In a tapping chuck, coolant at 80 bar has to cross from the fixed body into a nose that floats 0.5 mm each way, with as little push on the nose as possible. With the body's coolant port floor as datum, the body offers a seat 10 mm across and 4 mm deep, then a 4.3 mm hole up to 6 mm. The nose's 4 mm bore runs from 7 to 13 mm and has an O-ring in a groove between 8.3 and 9.7 mm. A coolant tube ends 0.2 mm behind the datum. A 2.5 mm hexagon key must pass through from behind. Make 1,500 a year.

The push on the nose grows with the sealed area, so the stem should be as thin as the key allows. A 2.5 mm hexagon measures 2.9 mm over its corners; that sets the bore at 3 mm. The stem is 3.95 mm outside, and 80 bar on 4 mm gives 100 N. Its wall of under 0.5 mm sees only about 25 MPa.

The head is 9.92 mm across and 4 mm long, and fills the seat. It carries a 1 mm O-ring in a groove whose floor lies 0.75 mm from the seat's wall, and pressure holds the head on the seat's floor. A funnel 7 mm wide at its rear guides the key into the bore.

Overall length is 12 mm. The stem keeps its full diameter up to 10.9 mm, so the nose's O-ring stays on it at both ends of the float; a slim taper beyond leads into that ring. 303 stainless turns well, and the sliding stem is polished.

CAD program (CadQuery, mm):

```python
"""Coolant pipe."""

import cadquery as cq

EDGE = 0.4
LEAD_L = 1.1
PLAY = 0.05  # the pipe in the nose
GLAND = 0.75
GLAND_W = 1.4
PIPE_D, PIPE_BORE = 4, 3  # the 2.5 key passes, and 80 bar pushes the nose with only 100 N
PIPE_L = 12
PIPE_LEAD = 0.25
PIPE_FUNNEL = 7
PIPE_HEAD_D, PIPE_HEAD_L, PIPE_HEAD_PLAY, PIPE_SEAL_AT = 10, 4, 0.08, 1.3


def turn(*corners):
    """Revolves a section given as (diameter, z) corners."""
    return (
        cq.Workplane("XZ")
        .polyline([(d / 2, z) for d, z in corners])
        .close()
        .revolve(360, (0, 0, 0), (0, 1, 0))
    )


head, stem = PIPE_HEAD_D - PIPE_HEAD_PLAY, PIPE_D - PLAY
pipe = turn(
    (PIPE_BORE, (PIPE_FUNNEL - PIPE_BORE) / 2),
    (PIPE_FUNNEL, 0),  # leads the key in
    (head, 0),
    (head, PIPE_HEAD_L - EDGE),
    (head - 2 * EDGE, PIPE_HEAD_L),
    (stem, PIPE_HEAD_L),
    (stem, PIPE_L - LEAD_L),
    (stem - 2 * PIPE_LEAD, PIPE_L),
    (PIPE_BORE, PIPE_L),
)

groove = (
    cq.Workplane("XY", origin=(0, 0, PIPE_SEAL_AT))
    .circle(PIPE_HEAD_D / 2)
    .circle(PIPE_HEAD_D / 2 - GLAND)
    .extrude(GLAND_W)
)

result = pipe.cut(groove)
```
